A welding robot's upper arm joins two gear reducers on parallel axes 790 mm apart: the lower has a 160 mm pilot and twenty M8 screws on a 181 mm circle, the upper a 116 mm pilot and sixteen M6 on 133 mm, its flange face set back 26 mm. It bears 3,060 N m at the lower joint, 1,030 N m at the upper and up to 2,400 N m of twist, in spatter and dust, while a 36 mm cable sleeve runs inside it, entering and leaving on the side away from the reducers. Two clamps inside hold the sleeve, 190 and 645 mm above the lower axis, each by two M6 screws 52 mm apart. A 3 mm cover goes on the back with six M6 screws, and on it two clamps hold an 18 mm welding cable, each by two M6 screws 66 mm apart. Each reducer is greased through two M10 × 1 plugs in the arm, and the arm takes an M5 earth screw. Rubber-sleeved posts of 42 mm must stop it: two on the turret, 124 mm from the lower axis, at 101.5° back and 161.5° forward of upright, the posts standing 135.75° back and 195.75° forward; and one on the elbow, 104 mm from the upper axis and 24° above forward, at 191.5° up and 86.5° down; 1,500 a year.

Twist governs the shank, so it is a closed box with the cable inside. At its slim end the walls enclose about 113 × 84 mm, and away from the openings 2,400 N m gives 2,400,000 / (2 × 9,500 × 9) = 14 MPa. Ductile iron is stiff, and it stands the knocks at the stops. Sand casting with a core forms the hollow.

The back wall is 10 mm thick and stops short of both joints, which leaves the cable its way in and out. Two hand holes of 56 × 84 mm in this wall also carry the core. Beside the upper one, two strips of about 34 × 10 mm are left, and the twist puts 2,400,000 / (2 × 86) / 2 = 7,000 N across each. As bars 84 mm long, without the side walls' help, they see 7,000 × 42 / (10 × 34² / 6) = 153 MPa; ductile iron EN-GJS-400-15 yields at 250 MPa. But the twist reverses with each swing, so fatigue decides, at about 120 MPa for this iron with a notch. The hole's 26 mm corner rounds widen the strips toward their ends, so the stress peaks 30 mm from their middle, where they are 38 mm wide: 7,000 × 30 / (10 × 38² / 6) = 87 MPa, which holds. The two round windows of 52 mm in the wall toward the reducers are shorter and weaken it less. The side walls vary from 9 to 13 mm with the 1.2° draft.

Both reducer seats are bored and tapped from one side, which keeps the axes parallel. A lug with flanks 24.5° either side of the arm's middle meets the turret's posts: half the 42 mm sleeve at 124 mm radius adds 9.75°, which gives the required angles. A second lug below the upper joint meets the elbow's post.

The model, in build123d:

```python
"""Upper arm, upright: X forward, Y toward the reducers, Z up.

The origin is on the lower axis (J2), 82 mm from the lower flange face on the reducer's side; the upper axis is J3.
"""

import math
from collections import namedtuple
from build123d import *

Cut = namedtuple("Cut", "kind face top floor size spots through cored", defaults=(((0, 0),), False, 0))
Cyclo = namedtuple("Cyclo", "face body_from flange_from flange_to end carrier inner body flange pilot circle screw screws "
                            "carrier_circle carrier_screw carrier_holes sleeve pinion pinion_to")


def ring(circle, count, first=0.0, about=(0, 0)):
    """Places on a bolt circle."""
    turns = [math.radians(first + 360 * k / count) for k in range(count)]
    return [(about[0] + circle / 2 * math.cos(t), about[1] + circle / 2 * math.sin(t)) for t in turns]


def polar(radius, angle, about=(0, 0)):
    return ring(2 * radius, 1, angle, about)[0]


def oblong(u0, u1, v0, v1, r=0):
    return [(u0, v0, r), (u1, v0, r), (u1, v1, r), (u0, v1, r)]


def both_sides(half, across=0):
    """A symmetric outline from the corners of one half."""
    return [*half, *((-c[0], *c[1:]) if across == 0 else (c[0], -c[1], *c[2:]) for c in half[::-1])]


def earth_point(face, surface, seat, spot):
    """A bare spot face and an M5 thread for a bonding wire."""
    return [Cut("sink", face, surface, seat, 16, [spot]), Cut("tap", face, seat, seat + math.copysign(9, seat - surface), 5, [spot])]


def zero_mark(face, surface, start, end, deep=2):
    """One of the two slots across a joint; a gauge plate lies in both when the axis is at zero."""
    return Cut("slot", face, surface, surface + (deep if face[0] == "-" else -deep), MARK, [start, end])


DRAFT = 1.2
LEAD_IN = 0.5
H7 = 0.02
PITCH = {3: 0.5, 4: 0.7, 5: 0.8, 6: 1, 8: 1.25, 10: 1.5, 12: 1.75, 14: 2, 16: 2}
CLEAR = {3: 3.4, 4: 4.5, 5: 5.5, 6: 6.6, 8: 9, 10: 11, 12: 13.5, 16: 18}
PORT_PITCH = {10: 1, 16: 1.5}  # DIN 908 plugs M10 x 1, oil sight glasses M16 x 1.5
MARK = 3
UPPER_ARM = 790
RANGE = {"J1": (-170, 170), "J2": (-100, 160), "J3": (-190, 85), "J4": (-200, 200), "J5": (-140, 140), "J6": (-270, 270)}
J3 = (0, UPPER_ARM)
STOP_SLEEVE, OVERRUN = 42, 1.5  # J2 and J3 meet their stops so many degrees past the range
J2_STOP_R = 124
J3_STOP_R = 104
J3_STOP_AT = 24
J2_STOP_ANGLE, J3_STOP_ANGLE = [math.degrees(math.asin(STOP_SLEEVE / 2 / r)) + OVERRUN for r in (J2_STOP_R, J3_STOP_R)]  # from a lug's flank at the range's end to the post
J2_CYCLO = Cyclo(22, 35, 66, 82, 92, 156, 140, 166, 196, 160, 181, 8, 20, 94, 12, 15, 46, 24, 74)
J3_CYCLO = Cyclo(57, 68, 95, 108, 116, 108, 100, 120, 146, 116, 133, 6, 16, 72, 10, 10, 30, 18, 103)
J2_LUG_ANGLE = 24.5  # from the upper arm's middle to each flank of its lug
CLAMP_SPAN = 66
ARM_PARTING, ARM_WALL, ARM_BACK = -118, 12, -203
ARM_BEVEL = [(94, -86, 114, -2), (74, -90.5, 235, 9), (63, -105, 635, 9), (71, -106, 705, -2)]  # along the shank's outside edges toward the reducers: x, y, z and width
ARM_SIDE = both_sides([(104, -101, 97), (96, 110, 150), (73, 235, 300), (63, 650, 200), (77, 740, 100), (77, 867, 75)])
ARM_FRONT = [(-79, -110), (-79, 102), (-86, 112), (-107, 690), (-105, 710), (-105, 880), (-126, 880), (-166, 826, 30), (-198, 750, 30),
             (ARM_BACK - 3, 700, 30), (ARM_BACK - 3, 150, 20), (-141, 35, 30), (-137, -110)]
ARM_FLOOR = [(-70, -120), (-113, -120), (-113, 100, 8), (-98, 140, 8), (-117, 653, 6), (-132, 710, 8), (-132, 890), (-70, 890)]
ARM_BACK_WALL = (ARM_BACK + 2, ARM_BACK + 12, 150, 692, 4)  # a back wall closes the shank against twist; the harness runs inside
ARM_HAND_HOLES = [oblong(-28, 28, z, z + 84, 26) for z in (284, 544)]  # under the cover; they also carry the core
J2_LUG = both_sides([(*polar(r, 90 - J2_LUG_ANGLE), 4) for r in (113, 144)])
J3_LUG_FLANKS = [J3_STOP_AT - end + side * J3_STOP_ANGLE for end, side in zip(RANGE["J3"], (1, -1))]
J3_LUG = [(*polar(r, angle, J3), 5) for r, angle in ((90, J3_LUG_FLANKS[0]), (111, J3_LUG_FLANKS[0]), (118, sum(J3_LUG_FLANKS) / 2 + 180),
                                                     (111, J3_LUG_FLANKS[1]), (90, J3_LUG_FLANKS[1]), (88, sum(J3_LUG_FLANKS) / 2 + 180))]
ARM_EARTH = (40, 50)
BLOCK_CLAMP_SCREWS = ring(52, 2)
ARM_CLAMPS_Z = (190, 645)
ARM_CLAMP_SEAT = ARM_BACK + 6.5
ARM_CLAMP_SCREWS = [(x, z) for x, _ in BLOCK_CLAMP_SCREWS for z in ARM_CLAMPS_Z]
ARM_WINDOWS, ARM_COVER_SCREWS = [(0, 310), (0, 570)], [(s * x, z) for x, z in ((70, 185), (58, 430), (54, 665)) for s in (-1, 1)]
WELD_CLAMPS = [(12, 275), (12, 540)]
WELD_CLAMP_SCREWS = [spot for at in WELD_CLAMPS for spot in ring(CLAMP_SPAN, 2, 0, at)]
ARM_PORTS = [(J2_CYCLO, -111, ring(100, 2)), (J3_CYCLO, -130, ring(64, 2, 0, J3))]  # grease
ARM_CUTS = [
    Cut("face", "-Y", ARM_BACK - 3, ARM_BACK, (-96, 96, 130, 735)),
    Cut("tap", "-Y", ARM_BACK, ARM_BACK + 13, 6, ARM_COVER_SCREWS),
    Cut("tap", "-Y", ARM_BACK, ARM_BACK_WALL[1], 6, WELD_CLAMP_SCREWS, True),
    Cut("sink", "-Y", ARM_BACK_WALL[0], ARM_CLAMP_SEAT, 11, ARM_CLAMP_SCREWS),
    Cut("drill", "-Y", ARM_CLAMP_SEAT, ARM_BACK_WALL[1], CLEAR[6], ARM_CLAMP_SCREWS, True),
    *(Cut("sink", "-Y", seat - 2, seat, 16, spots) for _, seat, spots in ARM_PORTS),
    *earth_point("-Y", ARM_PORTS[0][1] - 2, ARM_PORTS[0][1], ARM_EARTH),
    *(cut for size, at, deep in ((J2_CYCLO, (0, 0), 21), (J3_CYCLO, J3, 14)) for cut in (
        Cut("bore", "+Y", 3 - size.flange_to, -size.flange_to, size.flange + 5, [at]),
        Cut("seat", "+Y", -size.flange_to, -size.end - 1, size.pilot + H7, [at]),
        Cut("tap", "+Y", -size.flange_to, -size.flange_to - deep, size.screw, ring(size.circle, size.screws, 180 / size.screws, at)))),
    zero_mark("+Y", -52, (0, 101), (0, 133), 2.5),
    zero_mark("+Y", -80, (0, UPPER_ARM - 121), (0, UPPER_ARM - 85), 2.5),
    Cut("pocket", "+Y", -78, -138, (-50, 50, -121, -98.5, 11))]  # where the gate was
ARM_WINDOW_CUTS = [Cut("bore", "+Y", top, top - 18, 52, [spot]) for top, spot in zip((-90, -100), ARM_WINDOWS)]
ARM_PORT_TAPS = [Cut("port", "-Y", seat, -size.end - 1, 10, spots, True) for size, seat, spots in ARM_PORTS]
WAYS = {sign + axis: Vector(*(s * (axis == a) for a in "XYZ")) for axis in "XYZ" for sign, s in (("+", 1), ("-", -1))}
ADD, CUT, KEEP = Mode.ADD, Mode.SUBTRACT, Mode.INTERSECT


def point(axis, level, spot=(0, 0)):
    u, v = spot[:2]
    return Vector(*{"X": (level, u, v), "Y": (u, level, v), "Z": (u, v, level)}[axis[-1]])


def at(face, level=0, spot=(0, 0), turn=0):
    """A place on a face: its z looks out of that face."""
    return Location(Plane(point(face, level, spot), WAYS["+Y" if face[1] == "X" else "+X"], WAYS[face])) * Rot(0, 0, turn)


def roundings(corners):
    """Each corner (u, v, radius) as one point, or as the start, middle and end of its arc."""
    out = []
    for before, corner, after in zip([corners[-1], *corners], corners, [*corners[1:], corners[0]]):
        p, radius = Vector(*corner[:2]), corner[2] if len(corner) > 2 else 0
        a, b = (Vector(*before[:2]) - p).normalized(), (Vector(*after[:2]) - p).normalized()
        half = math.acos(max(-1, min(1, a.dot(b)))) / 2
        arc = [p + a * radius / math.tan(half), p + (a + b).normalized() * radius * (1 / math.sin(half) - 1), p + b * radius / math.tan(half)] if radius else [p]
        out.append([(q.X, q.Y) for q in arc])
    return out


def sketch(axis, level, corners):
    """An outline of lines and corner arcs, across an axis."""
    runs = [[point(axis, level, q) for q in run] for run in roundings(corners)]
    edges = []
    for run, following in zip(runs, [*runs[1:], runs[0]]):
        edges += [Edge.make_three_point_arc(*run)] if len(run) == 3 else []
        edges.append(Edge.make_line(run[-1], following[0]))
    return Face(Wire(edges))


def disc(axis, level, d, spot=(0, 0)):
    return Face(Wire.make_circle(d / 2, Plane(at("+" + axis, level, spot))))


def inset(corners, by):
    """The outline moved inward all round."""
    flat = [Vector(*c[:2]) for c in corners]
    hand = math.copysign(1, sum(a.cross(b).Z for a, b in zip(flat, [*flat[1:], flat[0]])))
    out = []
    for before, p, after, corner in zip([flat[-1], *flat], flat, [*flat[1:], flat[0]], corners):
        a, b = (p - before).normalized(), (after - p).normalized()
        q = p + Vector(-a.Y - b.Y, a.X + b.X) * hand * by / (1 + a.dot(b))
        radius = corner[2] if len(corner) > 2 else 0
        out.append((q.X, q.Y, radius and max(radius - by * math.copysign(1, a.cross(b).Z * hand), 1)))
    return out


def slab(axis, start, end, corners, mode=ADD):
    extrude(sketch(axis, start, corners), amount=end - start, dir=WAYS["+" + axis], mode=mode)


def boss(axis, start, end, d, spot=(0, 0), mode=ADD, draft=DRAFT):
    """A round boss or recess that narrows by its draft from start to end."""
    loft([disc(axis, start, d, spot), disc(axis, end, d - 2 * abs(end - start) * math.tan(math.radians(draft)), spot)], ruled=True, mode=mode)


def drawn(axis, parting, ends, corners, edge=0, mode=ADD, draft=DRAFT):
    """A cast body: the outline at the parting, drafted toward each end, where its edge is broken."""
    slope, rows = math.tan(math.radians(draft)), [(parting, 0)]
    for end in ends:
        deep = abs(end - parting)
        rows += [(end, deep * slope + edge)] + [(end - math.copysign(edge, end - parting), (deep - edge) * slope)] * bool(edge)
    loft([sketch(axis, level, inset(corners, by)) for level, by in sorted(rows)], ruled=True, mode=mode)


def pitch_of(cut):
    return (PORT_PITCH if cut.kind == "port" else PITCH)[cut.size]


def hole_profile(cut):
    """The (radius, z) line of a round cut, down from the face that it starts in."""
    deep, r = abs(cut.top - cut.floor), cut.size / 2
    if cut.kind == "countersunk":  # for ISO 10642
        return [(0, 1), (2.24 * r, 1), (2.24 * r, 0), (CLEAR[cut.size] / 2, CLEAR[cut.size] / 2 - 2.24 * r), (CLEAR[cut.size] / 2, -deep), (0, -deep)]
    mouth = [(0, 0.2), (r + LEAD_IN, 0.2), (r + LEAD_IN, 0), (r, -LEAD_IN)] if cut.kind in ("seat", "ream") else [(0, 0.2), (r, 0.2)]
    if cut.kind in ("tap", "port") and not cut.through:
        core = r - pitch_of(cut) / 2
        thread, drilled = (12, deep) if cut.kind == "port" else (deep, deep + 2.5 * PITCH[cut.size])
        return [*mouth, (r, -thread), (core, -thread), (core, -drilled), (0, -drilled - core * math.tan(math.radians(20)))]
    return [*mouth, (r, -deep), (0, -deep)]


def slot_floor(cut):
    """What an end mill sweeps from the first spot to the second."""
    start, end = [point(cut.face, cut.floor, spot) for spot in cut.spots]
    with BuildSketch(Plane((start + end) / 2, end - start, WAYS[cut.face])) as floor:
        SlotCenterToCenter((end - start).length, cut.size)
    return floor.sketch


def machine(cuts):
    """Faces, pockets, slots, seats and holes, in the order in which they are cut."""
    for cut in cuts:
        if cut.kind in ("face", "pocket", "slit"):
            slab(cut.face[1], cut.floor, cut.top + math.copysign(0.2, cut.top - cut.floor) * (cut.kind != "slit"), oblong(*cut.size), CUT)
        elif cut.kind == "slot":
            extrude(slot_floor(cut), amount=abs(cut.top - cut.floor) + 0.2, dir=WAYS[cut.face], mode=CUT)
        else:
            hole = revolve(sketch("Y", 0, hole_profile(cut)), Axis.Z, mode=Mode.PRIVATE)
            add([at(cut.face, cut.top, spot) * hole for spot in cut.spots], mode=CUT)


def upper_arm_room():
    with BuildPart() as back:
        slab("X", -120, 120, oblong(*ARM_BACK_WALL))
        for hole in ARM_HAND_HOLES:
            slab("Y", *ARM_BACK_WALL[:2], hole, CUT)
        for spot in WELD_CLAMP_SCREWS:
            boss("Y", ARM_BACK_WALL[0] + 1, ARM_BACK - 6, 17, spot)
    with BuildPart() as channel:
        drawn("Y", ARM_BACK - 5, [-90], inset(ARM_SIDE, ARM_WALL - 1))
        slab("X", -120, 120, ARM_FLOOR, CUT)
        add(back.part, mode=CUT)
        for spot in ARM_COVER_SCREWS:
            boss("Y", -85, ARM_BACK - 6, 23, spot, CUT)
    return channel.part


def upper_arm_casting():
    with BuildPart() as arm:
        drawn("Y", ARM_PARTING, [-75, ARM_BACK - 8], ARM_SIDE)
        slab("X", -120, 120, ARM_FRONT, KEEP)
        for side in (-1, 1):
            loft([sketch("Z", z, [(side * (x - wide - 6), y + 6), (side * (x + 6), y + 6), (side * (x + 6), y - wide - 6)]) for x, y, z, wide in ARM_BEVEL], ruled=True, mode=CUT)
        drawn("Y", -90, [-52], J2_LUG, edge=2)  # meets the J2 stops
        drawn("Y", ARM_PARTING, [-80], J3_LUG, edge=2)  # meets the J3 stop
    return arm.part


casting = upper_arm_casting()
cuts = ARM_CUTS + ARM_WINDOW_CUTS + ARM_PORT_TAPS
room = upper_arm_room()

with BuildPart() as piece:
    add(casting)
    if room:
        add(room, mode=CUT)
    machine(cuts)

result = piece.part
```
